Inside a folding camera drone, this part closes the body's lower half at z 112 and carries the electronics above the battery (x left, y to the tail, z up from the ground). Under it slides a battery 37.8 mm wide with its top at z 117.2 and, from y 61.5 rearward, a latch that stands higher; on each side it holds down a 12 mm hinge journal, 9 to 12 mm inboard of (30, -60, 102.5) on an axis skewed 26° rearward, against 27 N, and the head of an upright 9.8 mm pivot at (27, 60), which ends at z 113.9, pushes sideways with 10 N and passes wires upward. Over that pivot it keeps from turning a detent plate 9.6 mm round, 7.6 mm over its flats and 2 mm thick, the flats running outward and 26.8° toward the nose; at each front hinge, 19.6 to 21.6 mm inboard, it keys the upper half of another, 10 mm square and 2 mm thick. On top go a 34 x 58 mm board at z 121.7, centred on y 9, a 22 mm square satellite receiver at y -43 and the outer cover, seated at z 123. Up through it come the front hinges' wires, the battery's leads and a ribbon cable, and down through it a driver must reach the screws of landing skids, gimbal and belly; 60,000 a year, dry use.

The part is a roof for the battery, a lid for four hinges and a shelf for boards. A single PC-ABS moulding does all three, with a 1.2 mm floor.

The tunnel's roof is 1.2 mm thick, with its underside at z 117.5, 0.3 mm over the battery. Its mouth flares to lead the battery in. At each front hinge a tongue reaches down onto the journal: 27 N on some 2.4 x 10 mm is under 2 MPa. Further in, an end wall closes over the square detent plate and keeps it from turning.

Each rear pivot turns in a socket 10 mm wide and 2.2 mm deep. Above it a pocket with two flats keys the detent plate, and a 6 mm hole lets the wires out. Forks on the tunnel's roof hold these wires, so that folding doesn't work their solder joints.

Four posts lift the board to z 121.7, and two low fences locate the receiver sideways, where glue holds it; it has only the outer cover over it.

CAD program (CadQuery, mm):

```python
"""Upper frame."""

import math
import cadquery as cq

WALL = 1.2
DRAFT = 0.6                     # degrees
SHUT_OFF, FLARE = 3, 30         # degrees: the lean of a notch's edge, where core and cavity shut on each other; the facet that gives a deep notch this edge
FILLET, TIGHT = 0.6, 0.3        # inside corners between walls, and where room is short
VESTIGE = 0.6                   # room for what is left of a gate
PLAY = 0.2                      # running fits between mouldings
PILOT, CLEAR, BOSS, HEAD = 1.35, 1.9, 3.7, 3.6          # for 1.7 mm thread-forming screws
ROTOR_X, ROTOR_Y = 85, 82.5
HINGE_Z = 102.5                 # level of the front hinges' axes
FRONT_HINGE = (30, -60)
FRONT_SKEW = 26
REAR_HINGE, REAR_FOLD = (27, 60), 96
REAR_SWEEP = math.degrees(math.atan2(ROTOR_Y - REAR_HINGE[1], ROTOR_X - REAR_HINGE[0]))
KEEL_Z = 87
DECK_Z = 112
NOSE_Y = -79.4
NOSE_X = 22.3
BROW = (33.3, -69.2)            # the frame's front corner, under the cover's
WAIST_X, WAIST_Y = 31, (-31, 31)
HIP_X, HIP_Y, HIP_R = 33.3, (34, 72), 2
BAY_X, BAY_Y, BAY_Z = 19.2, -29.5, (89.9, 117.5)        # battery bay
BAY_WALL = 1.5
TAIL = (BAY_X, 78.5)
ROOF_Z, ROOF_END = BAY_Z[1] + WALL, 58
SEAM_NOSE_Z, SEAM_Z = 114.7, 117.3
NOTCH_X, NOTCH_Y, NOTCH_Z = 25, (-23.5, 26), 122.2      # the cover is cut back over the waist
EAVE_X, WAIST_RAIL = 32.6, (27.4, 121.9)                # the rail's outer edge
BARREL_END = -9
POCKET_END = BARREL_END - 0.3
REAR_WIDTH = 12.4
LEG_FRONT = [(10, -49.5), (64, -41.5), (KEEL_Z, -38)]     # z, y of the middle
LEG_REAR = [(10, 54), (64, 44), (KEEL_Z, 38)]
KEY_PLAY = 0.1
RIVET_ROLL = (5.4, 0.4)
SEAT_T = 2
FRONT_SEAT_SQUARE = 10
REAR_SEAT_KEY = (9.6, 7.6)
JOURNAL_D = 12
SADDLE = (-16.5, -15)
END_WALL = (-22.9, -19.55)
TONGUE = (2.6, 3.6)             # of the upper frame, over the journal: its thickness, and where it ends above the axis
LUG_R = 9
PIVOT_D = 9.8
SOCKET_DEPTH = 2.2
DRIVE_AT = (0, 9, 121.7)
DRIVE_HOLES = (13.5, 8)
GPS, GPS_Y = 22, -43
PACK_Y = (-24, 80)
FRAME_SCREWS, COVER_SCREWS, COVER_SEAT_Z = [(17, -34), (22.2, 44), (22.2, 72)], [(7, -58), (8, 52)], 123
BELLY_SCREWS, MOUNT_SCREWS = [(13.5, 7.5), (13.5, 58.5)], [(4.5, -66.4), (9, -22)]
SKID_SCREW_X = (17.2, 23.6)
DRIVER_D = 4
FRONT_GRIP, REAR_GRIP = (14.7, -50, 118.5), (19.2, 50, 121.3)       # where each arm's wires are held
XY = cq.Plane.named("XY")
SIDE = cq.Plane.named("YZ")                             # sketch y, z; depth along x
END = cq.Plane.named("XZ")                              # sketch x, z; depth toward the nose
HINGE = cq.Plane((*FRONT_HINGE, HINGE_Z), (math.cos(math.radians(FRONT_SKEW)), math.sin(math.radians(FRONT_SKEW)), 0),
                 (0, 0, 1))                             # x along the left front hinge


def lean(height, draft=DRAFT):
    return abs(height) * math.tan(math.radians(draft))


def turned(point, angle, about=(0, 0)):
    c, s = math.cos(math.radians(angle)), math.sin(math.radians(angle))
    return (about[0] + point[0] * c - point[1] * s, about[1] + point[0] * s + point[1] * c)


def between(table, at):
    """Straight-line reading of a table of (place, value)."""
    (a, u), (b, v) = next((pair for pair in zip(table, table[1:]) if at <= pair[1][0]), table[-2:])
    return u + (v - u) * (at - a) / (b - a)


def both(half):
    """A symmetric outline from its left half."""
    return [*half, *[(-p[0], *p[1:]) for p in reversed(half)]]


def pairs(points):
    return [(side * p[0], *p[1:]) for p in points for side in (1, -1)]


def rect(x0, x1, y0, y1, r=0):
    return [(x0, y0, r), (x1, y0, r), (x1, y1, r), (x0, y1, r)]


def inset(points, by):
    """The outline moved inward. A point's third number is its corner radius."""
    n = len(points)
    way = math.copysign(1, sum(points[i - 1][0] * p[1] - p[0] * points[i - 1][1] for i, p in enumerate(points)))
    moved = []
    for i, p in enumerate(points):
        here = cq.Vector(*p[:2])
        a = (here - cq.Vector(*points[i - 1][:2])).normalized()
        b = (cq.Vector(*points[(i + 1) % n][:2]) - here).normalized()
        turn = way * a.cross(b).z
        q = here + (b - a) * (by / turn)
        r = p[2] if len(p) > 2 else 0
        moved.append((q.x, q.y, r and max(r - math.copysign(1, turn) * by, 0.25)))
    return moved


def outline(points, at=0, on=XY):
    """A closed wire with rounded corners."""
    corners = []
    for i, p in enumerate(points):
        here, r = cq.Vector(*p[:2]), p[2] if len(p) > 2 else 0
        a, b = ((cq.Vector(*points[k % len(points)][:2]) - here).normalized() for k in (i - 1, i + 1))
        half = a.getAngle(b) / 2
        reach = r / math.tan(half)
        corners.append([here + a * reach, here + (a + b).normalized() * (r / math.sin(half) - r), here + b * reach] if r else [here])
    wire = cq.Workplane(on).workplane(offset=at).moveTo(corners[0][0].x, corners[0][0].y)
    for i, corner in enumerate(corners):
        if i:
            wire = wire.lineTo(corner[0].x, corner[0].y)
        if len(corner) == 3:
            wire = wire.threePointArc(corner[1], corner[2])
    return wire.close()


def lofted(*levels, on=XY):
    """A solid through (outline, height) levels."""
    return cq.Workplane(obj=cq.Solid.makeLoft([outline(points, at, on).val() for points, at in levels], True))


def prism(points, start, end, draft=DRAFT, on=XY):
    """The outline at start, extruded to end and narrowing by the draft."""
    if not draft:
        return outline(points, start, on).extrude(end - start)
    return lofted((points, start), (inset(points, lean(end - start, draft)), end), on=on)


def spindle(profile, on=XY):
    """A solid of revolution from (diameter, height) points."""
    points = [(0, profile[0][1]), *[(d / 2, z) for d, z in profile], (0, profile[-1][1])]
    body = outline(points, 0, END).revolve(360, (0, 0, 0), (0, 1, 0))
    return cq.Workplane(obj=body.val().moved(cq.Location(on)))


def post(d, start, end, draft=0, on=XY):
    """A round pin, d across at start."""
    return spindle([(d, start), (d - 2 * lean(end - start, draft), end)], on)


def flatted(d, flats, start, end, draft=0, on=XY):
    """A round with two flats that face the sketch's y."""
    return post(d, start, end, draft, on).intersect(prism(rect(-d, d, -flats / 2, flats / 2), start, end, draft, on))


def eased(hollow, mouth, r=FILLET):
    """A hollow with its corners rounded, all but the edges of its mouth."""
    return hollow.edges().filter(lambda e: abs(e.Center().z - mouth) > 0.001).fillet(r)


def twin(shape):
    return shape.mirror("YZ", union=True)


def holes(places, d, mouth, floor, draft=0):
    pin = post(d, mouth, floor, draft).val()
    return cq.Workplane("XY").pushPoints(places).eachpoint(lambda at: pin.moved(at)).combine()


def bosses(places, d, top, root):
    return holes(places, d, top, root, -DRAFT)


def pilots(places, d, mouth, floor):
    """Cored holes for thread-forming screws; d is their size halfway down the screw."""
    return holes(places, d + 2 * lean(2), mouth, floor, DRAFT)


ALONG = cq.Plane(HINGE.origin, HINGE.yDir, HINGE.xDir)  # sketch across the hinge and up; depth along it
FRAME_PLAN = both([(NOSE_X, NOSE_Y), (*BROW, 2), (EAVE_X, WAIST_Y[0] - 2), (WAIST_X, WAIST_Y[0]), (WAIST_X, WAIST_Y[1]),
                   (HIP_X, HIP_Y[0], HIP_R), (HIP_X, HIP_Y[1], HIP_R), TAIL])


def deck(sink=0):
    """All that lies under the seam of the silver cover."""
    below = prism([(-90, 105), (90, 105), (90, SEAM_Z - sink), (WAIST_Y[0], SEAM_Z - sink), (BROW[1], SEAM_NOSE_Z - sink), (-90, SEAM_NOSE_Z - sink)],
                  -45, 45, 0, SIDE)
    return below.union(lofted((rect(-EAVE_X, EAVE_X, WAIST_Y[0], HIP_Y[0]), SEAM_Z - sink), (rect(-NOTCH_X, NOTCH_X, *NOTCH_Y), NOTCH_Z - sink)))


HINGE_SCREWS_AT = (-12.2, 8.2)  # along and across the hinge
HINGE_SCREWS = [turned((HINGE_SCREWS_AT[0], side * HINGE_SCREWS_AT[1]), FRONT_SKEW, FRONT_HINGE) for side in (-1, 1)]
SKID_SEATS = [between(leg, KEEL_Z - 3) for leg in (LEG_FRONT, LEG_REAR)]
SKID_SCREWS = [(x, y) for x in SKID_SCREW_X for y in SKID_SEATS]


def flank(edge, angle, side, gap=0.1):
    """From inside to outside, the line of a facet on a notch's edge. The notch's face runs out at angle, and the facet turns from it to one side."""
    return [turned((along, side * gap), angle + side * FLARE, edge) for along in (-3, 4 + 2 * gap)]


def mouth_flare(end):
    """A slim facet on each edge of the battery's mouth, where it leads the pack in: widest at the deck, it runs out toward z = end"""
    plan = lambda gap: both(flank(TAIL, 90, -1, gap))
    return lofted((plan(0.1 + lean(DECK_Z - BAY_Z[0], SHUT_OFF)), DECK_Z), (plan(0.1 + 0.15), end))


def hinge_seat(reach, inner, outer):
    """Saddle and end wall of the left front hinge, from the hinge's level up to reach; the wall takes the square detent plate, the seat of the hinge's cartridge.
    Two webs, from inner to outer, tie them."""
    half = (FRONT_SEAT_SQUARE + KEY_PLAY) / 2
    seat = (
        prism(rect(END_WALL[0], SADDLE[1] - 0.1, -outer, outer), 0, reach, -DRAFT, HINGE)
        .cut(prism(rect(END_WALL[1], SADDLE[0] + 0.1, -inner, inner, 0.8), 0, reach, DRAFT, HINGE))
        .cut(post(JOURNAL_D + PLAY, SADDLE[0] - 1, SADDLE[1] + 1, on=ALONG))
        .cut(post(RIVET_ROLL[0] + 0.6, END_WALL[0] - 2, END_WALL[1] + 1, on=ALONG))
    )
    for side, depth in ((half + lean(half), half), (half + VESTIGE, 2 * VESTIGE)):      # the step at its mouth takes the vestige of the seat's gate
        seat = seat.cut(prism(rect(END_WALL[1] - SEAT_T - PLAY, END_WALL[1] + 1, -side, side), 0, depth, DRAFT, HINGE))
    return seat


def journal_notch(gap=0):
    half = (JOURNAL_D + PLAY) / 2 - gap
    return prism(both([(half, 0), (half + lean(10, SHUT_OFF), 10)]), POCKET_END - TONGUE[0] - 0.1, POCKET_END + 2, 0, ALONG)


def trough(wall=0):
    return prism(rect(-21.3 - wall, 21.3 + wall, -40, 40), ROOF_Z - wall, 126, -DRAFT)


def vault():
    """The hollow under the upper frame: the battery's tunnel, and a hollow on each side that keeps the walls thin."""
    sides = prism(inset(rect(-WAIST_X, WAIST_X, BAY_Y - WALL, HIP_Y[0] - 0.3), WALL), DECK_Z - 1, 125).intersect(deck(1.45))
    return sides.cut(trough(WALL)), prism(rect(-BAY_X - 0.2, BAY_X + 0.2, BAY_Y + 2, 90), DECK_Z - 1, BAY_Z[1])


def wire_grip(at, angle):
    """A fork across an arm's wires. They are bedded in it with silicone, so that folding does not work their solder joints."""
    on = cq.Plane((*at[:2], 0), (*turned((1, 0), angle), 0), (0, 0, 1))
    fork = prism(rect(-0.55, 0.55, -3.1, 3.1), at[2] + 1.2, DECK_Z + WALL - 0.1, -DRAFT, on)
    return fork.cut(prism(rect(-2, 2, -2, 2), at[2] - 1.35, at[2] + 2, -DRAFT, on))


def frame_windows():
    """Ways for the front arms' wires, and for the battery's leads and the ribbon."""
    return [prism(rect(-6.4, 6.4, -76.5, -63.5, 1.5), DECK_Z - 1, DECK_Z + 2, 0), prism(rect(-17, 17, BAY_Y + 0.6, PACK_Y[0] + 0.5, 1), BAY_Z[1] - 1, ROOF_Z + 1, 0)]


def board_holes(corner, at=(0, 0)):
    return [(at[0] + sx * corner[0], at[1] + sy * corner[1]) for sx in (1, -1) for sy in (1, -1)]


plan, floor = inset(FRAME_PLAN, WALL + lean(6)), DECK_Z + WALL
frame = prism(FRAME_PLAN, DECK_Z, 125).intersect(deck())
frame = frame.union(prism(rect(-BAY_X - BAY_WALL, BAY_X + BAY_WALL, BAY_Y - WALL, ROOF_END), DECK_Z, ROOF_Z))
rail = [(NOTCH_X + 0.2, ROOF_Z), (WAIST_RAIL[0] + 0.2, ROOF_Z), (*WAIST_RAIL, 0.7), (NOTCH_X + 0.2, WAIST_RAIL[1] + 0.1)]
frame = frame.union(twin(prism(rail, -NOTCH_Y[1], -NOTCH_Y[0], 0, END)))
frame = frame.cut(eased(trough(), 126))
nose = both([plan[0], plan[1], (plan[2][0], WAIST_Y[0] - 3), (plan[3][0] - 2, WAIST_Y[0] - 0.1)])
hip = [(BAY_X + BAY_WALL + 0.1, HIP_Y[0] + 0.5), (plan[5][0], HIP_Y[0] + 0.5), plan[6], (BAY_X + BAY_WALL + 0.1, TAIL[1] - 2.2)]
frame = frame.cut(eased(prism(nose, floor, 125, -DRAFT), 125)).cut(twin(eased(prism(hip, floor, 125, -DRAFT), 125)))
frame = frame.union(twin(wire_grip(FRONT_GRIP, 90))).union(twin(wire_grip(REAR_GRIP, 56)))
channels, tunnel = vault()
frame = frame.cut(eased(channels, DECK_Z - 1, TIGHT)).cut(eased(tunnel, DECK_Z - 1)).cut(mouth_flare(SEAM_Z))

# front hinges
seat = hinge_seat(DECK_Z - HINGE_Z + 0.3, LUG_R + 0.4, LUG_R + 0.4 + WALL)
frame = frame.union(twin(seat.intersect(prism(rect(0, 40, NOSE_Y + WALL + 0.45, -40), HINGE_Z, floor, -DRAFT))))
seat_roots = cq.selectors.BoxSelector((-25, NOSE_Y + 1, DECK_Z - 0.1), (25, -50, DECK_Z + 0.1), boundingbox=True)
frame = frame.edges(seat_roots).fillet(TIGHT)
tongue = journal_notch(0.1).intersect(
    prism(rect(POCKET_END - TONGUE[0] + 0.1, POCKET_END - 0.1, -6.35, 6.35), TONGUE[1], DECK_Z - HINGE_Z + 0.3, -DRAFT, HINGE))
frame = frame.union(twin(tongue.cut(post(JOURNAL_D + PLAY, -14, -8, on=ALONG))))

# rear hinges
frame = frame.union(bosses(pairs([REAR_HINGE]), REAR_WIDTH - 0.3, SEAM_Z - 0.1, floor - 0.1))
frame = frame.union(twin(prism(rect(BAY_X + BAY_WALL - 0.5, REAR_HINGE[0], REAR_HINGE[1] - 3.5, REAR_HINGE[1] + 3.5), SEAM_Z - 0.1, floor - 0.1, -DRAFT)))
socket = DECK_Z + SOCKET_DEPTH
pivot = spindle([(PIVOT_D + PLAY + 0.4, DECK_Z), (PIVOT_D + PLAY, DECK_Z + 0.3), (PIVOT_D + PLAY, socket),
                 (RIVET_ROLL[0] + 0.6, socket), (RIVET_ROLL[0] + 0.6, ROOF_Z)])
frame = frame.cut(twin(pivot.translate((*REAR_HINGE, 0))))
midway = cq.Plane((*REAR_HINGE, 0), (*turned((1, 0), REAR_SWEEP - REAR_FOLD / 2), 0), (0, 0, 1))
frame = frame.cut(twin(flatted(REAR_SEAT_KEY[0] + PLAY, REAR_SEAT_KEY[1] + KEY_PLAY, socket - 0.1, socket + SEAT_T, DRAFT, midway)))
frame = frame.cut(twin(prism(rect(BAY_X + BAY_WALL + 0.1, 24.2, 42, 46, 1), floor, 125, -DRAFT)))

# screws and boards
frame = frame.cut(holes(pairs(FRAME_SCREWS + HINGE_SCREWS), CLEAR, DECK_Z, floor + 0.1))
frame = frame.cut(holes(pairs(FRAME_SCREWS[1:]), HEAD - 0.2, floor, 125, -DRAFT))
frame = frame.union(bosses(pairs(COVER_SCREWS[:1]), BOSS, COVER_SEAT_Z, floor - 0.1))
frame = frame.union(bosses(pairs(COVER_SCREWS[1:]), BOSS, COVER_SEAT_Z, ROOF_Z - 0.1))
frame = frame.cut(pilots(pairs(COVER_SCREWS), PILOT, COVER_SEAT_Z, ROOF_Z - 0.1))
frame = frame.union(bosses(board_holes(DRIVE_HOLES, DRIVE_AT), BOSS, DRIVE_AT[2], ROOF_Z - 0.1))
frame = frame.cut(pilots(board_holes(DRIVE_HOLES, DRIVE_AT), PILOT, DRIVE_AT[2], BAY_Z[1] - 0.1))
frame = frame.union(twin(prism(rect(GPS / 2 + 0.2, GPS / 2 + 1.4, GPS_Y - 8, GPS_Y + 5), floor - 0.1, floor + 2.8)))       # fence for the receiver
for window in frame_windows():
    frame = frame.cut(window)
# With the top cover off and the pack out, a driver reaches the screws of skids, gimbal and belly; for two of the belly's the drive board is lifted.
frame = frame.cut(holes(pairs(SKID_SCREWS + MOUNT_SCREWS[1:] + BELLY_SCREWS), DRIVER_D, DECK_Z - 1, ROOF_Z + 0.1, -DRAFT))

result = frame
```
